- Hood over a robot's right swing arm: it shuts the pivot's bearings and stops the arm at rest and at 20° of drop.
- Datum: the pivot axis, level with the chassis's top edge; x forward, y outward from the robot's centre, z up.
- Chassis edge: x −80.8 to 18.8, y 79.7 to 123.1, but 116 ahead of x −2. Pilots for 2.9 screws at (−86, 90) and (24, 106).
- Pivot pin: 3 across, in half-round saddles at y 103 and 115.
- Wheel: radius 31, y 103 to 119, axle at x −44, z 12.
- Arm's crown: x −31.7, z 33.9, y 86 to 99.5; pushes up with 16 N at most.
- Arm's horn: x 7 to 10, y 86 to 97.5, z up to 42.
- Lift switch: 12.8 × 6.5 × 5.8, flat on the hood's roof, with 2 mm holes at (−13.5, 97.65) for a peg and (−13.5, 104.15) for a 1.7 × 10 screw. The horn presses it in the last 2 mm of the wheel's drop.
- Motor: 24.4 across at x −2.4, z 17.4, inward from y 86.
- Spring end: (−72, 91.6, 39.6), pulling forward with 4 N.
- Top shell: z 43.5, beyond y 94 z 44.5.
- 100,000 a year.

One ABS moulding covers the arm and gives it both stops. The walls are 1.8 mm thick, with a flat roof at z 36.5 and an arch over the wheel. The tyre's crown leaves no height for a roof above it, so it stands in a window.

A pad under the roof meets the arm's crown and takes the 16 N. Two ribs above it reach to 0.3 mm below the top shell and prop it if someone steps on the robot. The horn passes through a slot whose rear end, at x −5.8, stops it at 20°. Behind the slot, a peg and a screw hold the lift switch. An inner partition and the outer wall close the saddles over the pin, and a notch lets the motor swing.

The spring's hook stands over a small window. The sides of both lean by 4°, so the halves of the mould shut against each other there and need no slide. Two feet, 3 mm thick and gusseted, take the screws.

The part in CadQuery (millimetres):

```python
"""Right wheel housing, drawn as its left twin and mirrored to negative y.

x forward, y left, z up; the origin lies on the floor under the robot's centre, and the pivot axis at x 26, z 19.
"""

import math
import cadquery as cq

WALL = 2
RIB = 1.2
DRAFT, FINE_DRAFT, SHUT_OFF = 1, 0.5, 4  # the last where the halves of a mould shut on each other
BLEND = 1
RIB_BLEND = 0.5
CLEAR = 3.3
TINY_PILOT, TINY_BOSS = 1.3, 3.6  # for ST1.7 thread-forming screws
SEAM_R = 145.8
RECESS_Z = 64.5
HEIGHT = 76
MODULE = 0.5
PINION, FIRST, SECOND, THIRD, OUTPUT = 12, 30, 36, 42, 48
GEAR_LENGTH = 9.2
GEAR_PLAY = 0.15
GEAR_ROOM = GEAR_LENGTH + 2 * GEAR_PLAY
CASE_WALL = 1.7
MOTOR_D = 24.4
WHEEL_X, WHEEL_Y, WHEEL_R, WHEEL_WIDTH = -18, 111, 31, 16
CASE_Y, WHEEL_TRAIN = 86, (35, -25, 45, -35)  # directions from the axle to each further gear
CASE_DEPTH = WALL + GEAR_ROOM
PIVOT_X, PIVOT_Z, PIVOT_D, PIVOT_PLAY, PIVOT_LENGTH, DROP_ANGLE = 26, 19, 3, 0.25, 30, 20  # the wheel drops 16
HORN_X = 36
HORN_THICK = 3
HORN_TOP = 61.4
HOUSING = [(-54.8, 79.7), (44.8, 79.7), (44.8, 116), (24, 116), (17, 123.1), (-54.8, 123.1)]
HOUSING_WALL, HOUSING_TOP, ARCH_TOP, PARTITION_Y, PARTITION = 1.8, 55.5, 63, 103, 2.5
HOUSING_SCREWS, HOUSING_FOOT = [(-60, 90), (50, 106)], 3
SPRING_X = -46
SPRING_Y = 91.6
SPRING_D = 5.5
HOOK_POST, HOOK_LIP = 3, 1.5
LIFT_SWITCH = (12.5, 100.9, HOUSING_TOP)  # behind the horn, which presses it in the last 2 of the drop


def tan(degrees):
    return math.tan(math.radians(degrees))


def polar(radius, angle, about=(0, 0)):
    return about[0] + radius * math.cos(math.radians(angle)), about[1] + radius * math.sin(math.radians(angle))


def gear_centres(start, directions, wheels):
    """From the output shaft back to the motor: each wheel meshes with the pinion on the next shaft."""
    centres = [start]
    for direction, teeth in zip(directions, wheels):
        centres.append(polar(MODULE * (teeth + PINION) / 2, direction, centres[-1]))
    return centres


WHEEL_GEARS = (OUTPUT, THIRD, SECOND, FIRST)
WHEEL_SHAFTS = gear_centres((0, 0), WHEEL_TRAIN, WHEEL_GEARS)
SWITCH_PEG = 3.25  # half the hole pitch of a 13 x 6 microswitch


def room_radius(teeth):
    return MODULE * (teeth + 2) / 2 + 0.6


def edges_at(part, z):
    return part.edges().filter(lambda edge: all(abs(edge.positionAt(t).z - z) < 0.001 for t in (0, 0.5, 1)))


def across(points, y0, y1):
    """Extrudes a polygon in x and z from y0 to y1."""
    return cq.Workplane("XZ", origin=(0, y1, 0)).polyline(points).close().extrude(y1 - y0)


DROP_STOP_X = PIVOT_X + (HORN_X - HORN_THICK - PIVOT_X) / math.cos(math.radians(DROP_ANGLE)) - (HOUSING_TOP - PIVOT_Z) * tan(DROP_ANGLE)
CASE_CROWN = (WHEEL_X + WHEEL_SHAFTS[1][0], WHEEL_R + WHEEL_SHAFTS[1][1] + room_radius(THIRD) + CASE_WALL)


def motor_notch():
    """The wheel motor stands out through it, and swings in it."""
    middle, half, top = WHEEL_X + WHEEL_SHAFTS[-1][0] - 3, MOTOR_D / 2 + 4, WHEEL_R + WHEEL_SHAFTS[-1][1] + MOTOR_D / 2 + 1
    points = [(middle - half - 1.5, PIVOT_Z), (middle + half + 1.5, PIVOT_Z), (middle + half, top), (middle - half, top)]
    return across(points, HOUSING[0][1] - 1, CASE_Y).edges("|Y").edges(">Z").fillet(10)


def housing_prism(inset):
    outline = cq.Wire.makePolygon([cq.Vector(x, y, PIVOT_Z) for x, y in HOUSING], close=True)
    outline = outline.fillet2D(4, outline.Vertices())
    if inset:
        outline = outline.offset2D(-inset)[0]
    return cq.Solid.extrudeLinear(outline, [], cq.Vector(0, 0, HEIGHT - PIVOT_Z), 0.7)


def housing_body(inset):
    """A hood over the gear case, arched over the wheel. With an inset it is the room inside, which leaves the partition standing."""
    roof, end_y, front = HOUSING_TOP - inset, WHEEL_Y - WHEEL_WIDTH / 2 - 3.3 + inset, HOUSING[1][0] - inset
    lean = math.radians(DRAFT)
    arch = (
        cq.Workplane(cq.Plane((WHEEL_X, end_y, WHEEL_R), (1, 0, 0), (0, math.cos(lean), -math.sin(lean))))
        .circle(WHEEL_R + 4.3 - inset)
        .extrude(2 * WHEEL_WIDTH)
    )
    body = (
        cq.Workplane(origin=(0, 0, PIVOT_Z - 1))
        .rect(2 * SEAM_R, 2 * SEAM_R)
        .extrude(roof - PIVOT_Z + 1)
        .union(arch)
    )
    body = (
        body.edges("%CIRCLE")
        .filter(lambda edge: end_y - 1 < edge.Center().y < end_y + 1)
        .fillet(BLEND if inset else WALL)
    )
    body = (
        edges_at(body, roof)
        .filter(lambda edge: edge.Length() < SEAM_R and end_y - 1 < edge.Center().y < HOUSING[-1][1])
        .fillet(BLEND)
    )
    body = body.intersect(housing_prism(inset))
    if inset:
        partition = (
            cq.Workplane(cq.Plane((front, PARTITION_Y, roof), (1, 0, 0), (0, 0, -1)))
            .slot2D(2 * (front - PIVOT_X + 9), PARTITION)
            .extrude(roof - PIVOT_Z, taper=FINE_DRAFT)
        )
        body = (
            body.cut(partition)
            .edges(cq.selectors.BoxSelector((front - 2, PARTITION_Y - 2, WHEEL_R), (front + 2, PARTITION_Y + 2, roof - 1)))
            .fillet(BLEND)
        )
    # it runs on all round the roof
    body = edges_at(body, roof).sort(lambda edge: edge.Center().y)[0].fillet(BLEND + HOUSING_WALL - inset)
    above = cq.Workplane(origin=(0, 0, ARCH_TOP)).rect(2 * SEAM_R, 2 * SEAM_R).extrude(HEIGHT - ARCH_TOP)
    return body.cut(above)


def wheel_window():
    """The tyre's crown stands in it. It narrows upward, so that the core forms it and shuts flat on the cavity."""
    outline = cq.Sketch().rect(28, WHEEL_WIDTH + 2.2).vertices().fillet(1)
    return (
        cq.Workplane(origin=(WHEEL_X, WHEEL_Y + 0.2, HOUSING_TOP))
        .placeSketch(outline)
        .extrude(ARCH_TOP - HOUSING_TOP, taper=FINE_DRAFT)
    )


def hook_wedge():
    """The sides of the spring's hook, and of the window that frees it, lean alike."""
    return (
        cq.Workplane(origin=(SPRING_X - 1, SPRING_Y, HOUSING_TOP - HOUSING_WALL))
        .rect(8, 3.5)
        .extrude(HORN_TOP - HOUSING_TOP + HOUSING_WALL, taper=SHUT_OFF)
    )


def hook_window():
    below = cq.Workplane(origin=(SPRING_X - HOOK_POST / 2 - 5, SPRING_Y, HORN_TOP - HOOK_LIP - 5)).box(10, 10, 10)
    return hook_wedge().intersect(below)


def stop_ribs():
    """The ribs over the upper stop, with flared feet."""
    y0, y1 = HOUSING[0][1] + 3.8, SPRING_Y - SPRING_D / 2 - 0.8
    x, y = CASE_CROWN[0], (y0 + y1) / 2
    roof = cq.Workplane(origin=(x, y, HOUSING_TOP))
    ground = roof.rect(20, 20).extrude(-WALL)
    ribs = (
        cq.Workplane(origin=(x, y, HOUSING_TOP))
        .rarray(4.8, 1, 2, 1)
        .rect(WALL, y1 - y0)
        .extrude(RECESS_Z - WALL - 0.3 - HOUSING_TOP, taper=FINE_DRAFT)
    )
    return (
        ribs.union(ground)
        .edges(cq.selectors.BoxSelector((x - 5, y - 5, HOUSING_TOP - 0.1), (x + 5, y + 5, HOUSING_TOP + 0.1)))
        .fillet(RIB_BLEND)
        .cut(ground)
    )


def make_left_wheel_housing():
    """Shuts the wheel well and the saddles of the pivot pin; a pad under its roof bears the gear case, and the end of its slot stops the dropped arm's horn."""
    under = HOUSING_TOP - HOUSING_WALL
    x, y, _ = LIFT_SWITCH
    housing = housing_body(0)
    for foot_x, foot_y in HOUSING_SCREWS:
        way = math.copysign(1, foot_x)
        foot = cq.Workplane(origin=(foot_x - 3.5 * way, foot_y, PIVOT_Z)).rect(7, 8).extrude(HOUSING_FOOT)
        boss = cq.Workplane(origin=(foot_x, foot_y, PIVOT_Z)).circle(4).extrude(HOUSING_FOOT)
        # gussets
        slope = across(
            [
                (foot_x + way, PIVOT_Z),
                (foot_x + 0.9 * way, PIVOT_Z + HOUSING_FOOT),
                (foot_x - 7 * way, PIVOT_Z + 12),
                (foot_x - 7 * way, PIVOT_Z),
            ],
            foot_y - 6,
            foot_y + 6,
        )
        gussets = (
            cq.Workplane(origin=(foot_x - 2.75 * way, foot_y, PIVOT_Z))
            .rarray(1, 7.6, 1, 2)
            .rect(7.5, RIB + 0.2)
            .extrude(12, taper=FINE_DRAFT)
            .intersect(slope)
        )
        housing = housing.union(foot).union(boss).union(gussets)
    housing = housing.cut(housing_body(HOUSING_WALL))

    # the upper stop, and the ribs over it that prop the top shell when a foot is put on the robot
    crown_x, crown_z = CASE_CROWN
    stop = (
        cq.Workplane(origin=(crown_x, CASE_Y + (CASE_DEPTH + WALL) / 2, crown_z))
        .rect(6, CASE_DEPTH + WALL)
        .extrude(under - crown_z)
    )
    housing = housing.union(stop).union(stop_ribs())

    pin_end = CASE_Y + PIVOT_LENGTH + 0.5
    pin = (
        cq.Workplane("XZ", origin=(PIVOT_X, pin_end, PIVOT_Z))
        .circle((PIVOT_D + PIVOT_PLAY) / 2)
        .extrude(pin_end - PARTITION_Y + 2)
    )
    screws = cq.Workplane(origin=(0, 0, PIVOT_Z)).pushPoints(HOUSING_SCREWS).circle(CLEAR / 2).extrude(HOUSING_FOOT)
    housing = housing.cut(pin).cut(screws).cut(wheel_window()).cut(motor_notch())

    horn_slot = (
        cq.Workplane(origin=((HORN_X + 0.8 + DROP_STOP_X) / 2, CASE_Y + CASE_DEPTH / 2, under))
        .rect(HORN_X + 0.8 - DROP_STOP_X, CASE_DEPTH + 1.2)
        .extrude(HOUSING_WALL)
    )
    spring_slot = (
        cq.Workplane(origin=((DROP_STOP_X + crown_x + 5) / 2 + 0.5, (SPRING_Y + SPRING_D / 2 + CASE_Y) / 2, under))
        .rect(DROP_STOP_X - crown_x - 5, SPRING_Y + SPRING_D / 2 + 1 - CASE_Y)
        .extrude(HOUSING_WALL)
    )
    housing = housing.cut(horn_slot).cut(spring_slot)

    # the lift switch stands on a peg and a screw, behind the slot
    peg = cq.Solid.makeCone(
        1.85 / 2 + 4 * tan(FINE_DRAFT), 1.85 / 2, 4, cq.Vector(x, y - SWITCH_PEG, HOUSING_TOP), cq.Vector(0, 0, 1)
    )
    depth = under - (HOUSING_TOP - 4.5)
    screw_boss = cq.Solid.makeCone(
        TINY_BOSS / 2 + depth * tan(DRAFT), TINY_BOSS / 2, depth, cq.Vector(x, y + SWITCH_PEG, under), cq.Vector(0, 0, -1)
    )
    pilot = cq.Workplane(origin=(x, y + SWITCH_PEG, HOUSING_TOP - 4.5)).circle(TINY_PILOT / 2).extrude(4.5)
    housing = housing.union(peg).union(screw_boss).cut(pilot)

    # the spring's hook, over the window that frees it
    hook = (
        across(
            [
                (SPRING_X - 3.2, HOUSING_TOP),
                (SPRING_X + HOOK_POST / 2, HOUSING_TOP),
                (SPRING_X + HOOK_POST / 2 - 0.2, HORN_TOP),
                (SPRING_X - 3.2, HORN_TOP),
            ],
            SPRING_Y - WALL,
            SPRING_Y + WALL,
        )
        .edges("|Y").edges(">Z").edges(">X")
        .fillet(1)
        .intersect(hook_wedge())
    )
    return housing.union(hook).cut(hook_window())


result = make_left_wheel_housing().mirror("XZ")
```
